Three of these cut the grass under a robotic mower's deck; 900 a year, plus spares. Datum: the middle of the seat on the motor's shaft, which faces down.

- Seat: 62 mm across. Two 6 mm dowels, 22 mm to each side, drive the blade. An M12 thread comes down through it and ends 25 mm below the seat, with a 44 mm washer and a nut.
- The blade must be the lowest thing that turns: nut and thread have to stay above the cut.
- Neighbouring shafts are 400 mm apart across the machine and 433 mm apart in a straight line. The swaths must overlap, and the blades mustn't meet.
- Fixed guide plates stand 221 mm from the shaft.
- Speed 3,700 rpm, clockwise from above; tips at most 96.5 m/s. Torque up to 6.2 N m.
- It must lift the grass and throw clippings. Sand and stones.

The shafts set the length: more than 400 mm to overlap, less than 433 mm to miss. At 420 mm the swaths overlap by 20 mm, the circles clear by 13 mm, and the tips run at 81 m/s.

The middle is set up by 21 mm over ramps of about 30°. With the 4.76 mm plate, the cut lies 25.8 mm under the seat at full speed, 0.8 mm below the thread's end.

That offset costs strength. The outer part pulls with about 6.9 kN and tries to straighten the blade, which puts some 120 N m on a 50 mm wide section, or about 660 MPa with the direct pull. Mild steel would bend. The blade is 42CrMo4, laser-cut, bent on a 10 mm radius, then oil-hardened to 43 HRC. An overspeed test must confirm it.

The same pull also lifts the tips. With 30° at all four bends, the flat outside the seat and the ramps give by about 1.5° at full speed, and the tips rise by some 4.5 mm. The thread's end then hangs up to 4 mm below the cut, which the brief forbids. So the two upper bends are 32.5°, and the lower ones 30°. At rest the ends slope down by 2.5°, and the tips hang 7 mm lower and 1 mm further in. The lower they hang, the harder the pull lifts them: with the ends level, its 120 N m bends the flat by 1.1° and the ramps by 1.4°, which makes up the 2.5°.

Half a degree too little in an upper bend would use up the thread's 0.8 mm. After hardening, each tip's underside is therefore gauged at 32.8 mm under the seat, within 1 mm; at speed the pull takes back about a third of any error. The overspeed test must also show that the tips come level at 3,700 rpm.

Each end has a 92 mm edge, ground at 30° from above after hardening, with a 0.5 mm land. Behind it a 20 mm wing, turned up by 30°, moves the air that lifts the grass. The dowel holes are 6.4 mm, so the blade changes easily.

The model, in FreeCAD:

```python
"""Blade. z points up from the cut, to which the pull lifts the underside of its ends at full speed; the shaft's seat lies on top of its middle, at z = 25.76."""

import math
import FreeCAD as App
import Part
from FreeCAD import Vector

PLATE_T = 4.76
SIDES = (-1, 1)
Z = Vector(0, 0, 1)


def tan(degrees):
    return math.tan(math.radians(degrees))


BLADE_LONG, BLADE_W, BLADE_EDGE, BLADE_BEVEL, BLADE_WING = 420, 50, 95, 30, 20
BLADE_SET, BLADE_FLAT, BLADE_RAMP = 21, 46, 30  # its middle is set up, so that nut and shaft lie above the cut
BLADE_DROOP = 2.5  # the upper bends are sharper by this: the ends hang at rest, and the pull brings them level
BLADE_DOWELS = [(s * 22, 0) for s in SIDES]
DOWEL_D = 6


def strip(path, t, r):
    """Section of bent sheet: it lies to the left of the path, with inside radius r at each corner."""
    points = [Vector(*p) for p in path]
    ways = [(b - a).normalize() for a, b in zip(points, points[1:])]
    faces = []
    for offset in (0, t):
        edges, last = [], points[0] + Z.cross(ways[0]) * offset
        for p, a, b in zip(points[1:], ways, ways[1:]):
            hand = math.copysign(1, a.cross(b).z)
            radius, inward = r + t * (hand > 0), (b - a).normalize()
            centre = p + inward * (radius / math.cos(a.getAngle(b) / 2))
            radius -= hand * offset
            start, end = [centre - Z.cross(w) * (hand * radius) for w in (a, b)]
            edges += [Part.LineSegment(last, start).toShape(), Part.Arc(start, centre - inward * radius, end).toShape()]
            last = end
        faces.append([*edges, Part.LineSegment(last, points[-1] + Z.cross(ways[-1]) * offset).toShape()])
    ends = [Part.LineSegment(p, p + Z.cross(w) * t).toShape() for p, w in ((points[0], ways[0]), (points[-1], ways[-1]))]
    return Part.Face(Part.Wire([*faces[0], ends[1], *faces[1][::-1], ends[0]]))


def flange(a, b, t, r, angle, leg):
    """A flange folded up from the edge a-b of a plate (z = 0 to t, to the left of the edge)."""
    a, b = Vector(*a), Vector(*b)
    along = (b - a).normalize()
    out = along.cross(Z)
    centre, axis = a + Z * (t + r), along * -1
    root = Part.Face(Part.makePolygon([a, b, b + Z * t, a + Z * t, a]))
    blade = Part.Face(Part.makePolygon([a, a + out * leg, b + out * leg, b, a]))
    return [root.revolve(centre, axis, angle), blade.extrude(Z * t).rotated(centre, axis, angle)]


EDGE_Y, EDGE_LAND, WING_Y0, WING_R = BLADE_W / 2 + 8.5, 0.5, 6, 10


def hung(s):
    """Turns a level end down about its upper bend, to where it lies at rest."""
    return App.Placement(Vector(0, 0, 0), App.Rotation(Vector(0, 1, 0), s * BLADE_DROOP), Vector(s * BLADE_FLAT, 0, BLADE_SET))


def blade_blank():
    """The blade before its edges are ground."""
    tip, root = math.sqrt((BLADE_LONG / 2) ** 2 - EDGE_Y ** 2), BLADE_LONG / 2 - BLADE_EDGE
    neck, foot = root - 22, BLADE_FLAT + BLADE_SET / tan(BLADE_RAMP)
    half = [hung(1).multVec(Vector(x, 0, z)) for x, z in ((BLADE_FLAT, BLADE_SET), (foot, 0), (neck, 0))]
    end = [(neck, -BLADE_W / 2), (root - 12, -BLADE_W / 2), (root, -EDGE_Y), (tip, -EDGE_Y), (tip, WING_Y0), (root, WING_Y0), (root, WING_Y0 - 3), (root - 6, WING_Y0 - 3), (neck, BLADE_W / 2)]
    section = strip([(-p.x, p.z) for p in half[::-1]] + [(p.x, p.z) for p in half], PLATE_T, WING_R)
    section.rotate(Vector(0, 0, 0), Vector(1, 0, 0), 90)
    section.translate(Vector(0, BLADE_W / 2, 0))
    middle = section.extrude(Vector(0, -BLADE_W, 0))
    pieces = []
    for s in SIDES:
        outline = Part.makePolygon([Vector(s * x, s * y, 0) for x, y in end + end[:1]])
        plate = Part.Face(outline).extrude(Z * PLATE_T)
        wing = flange((s * tip, s * WING_Y0), (s * root, s * WING_Y0), PLATE_T, WING_R, 30, BLADE_WING)
        pieces += [piece.transformed(hung(s).toMatrix()) for piece in [plate] + wing]
    blank = middle.fuse(pieces).removeSplitter()
    holes = [Part.makeCylinder(12.2 / 2, PLATE_T, Z * BLADE_SET)]
    holes += [Part.makeCylinder((DOWEL_D + 0.4) / 2, PLATE_T, Vector(x, y, BLADE_SET)) for x, y in BLADE_DOWELS]
    return blank.cut(holes)


blade = blade_blank()
for s in SIDES:
    bevel = [(-EDGE_Y, EDGE_LAND), (-EDGE_Y + (PLATE_T - EDGE_LAND) / tan(BLADE_BEVEL), PLATE_T), (-EDGE_Y, PLATE_T)]
    profile = Part.Face(Part.makePolygon([Vector(0, s * y, z) for y, z in bevel + bevel[:1]]))
    ground = profile.extrude(Vector(s * BLADE_LONG / 2, 0, 0))
    blade = blade.cut(ground.transformed(hung(s).toMatrix()))

result = blade.removeSplitter()
Part.show(result)
```
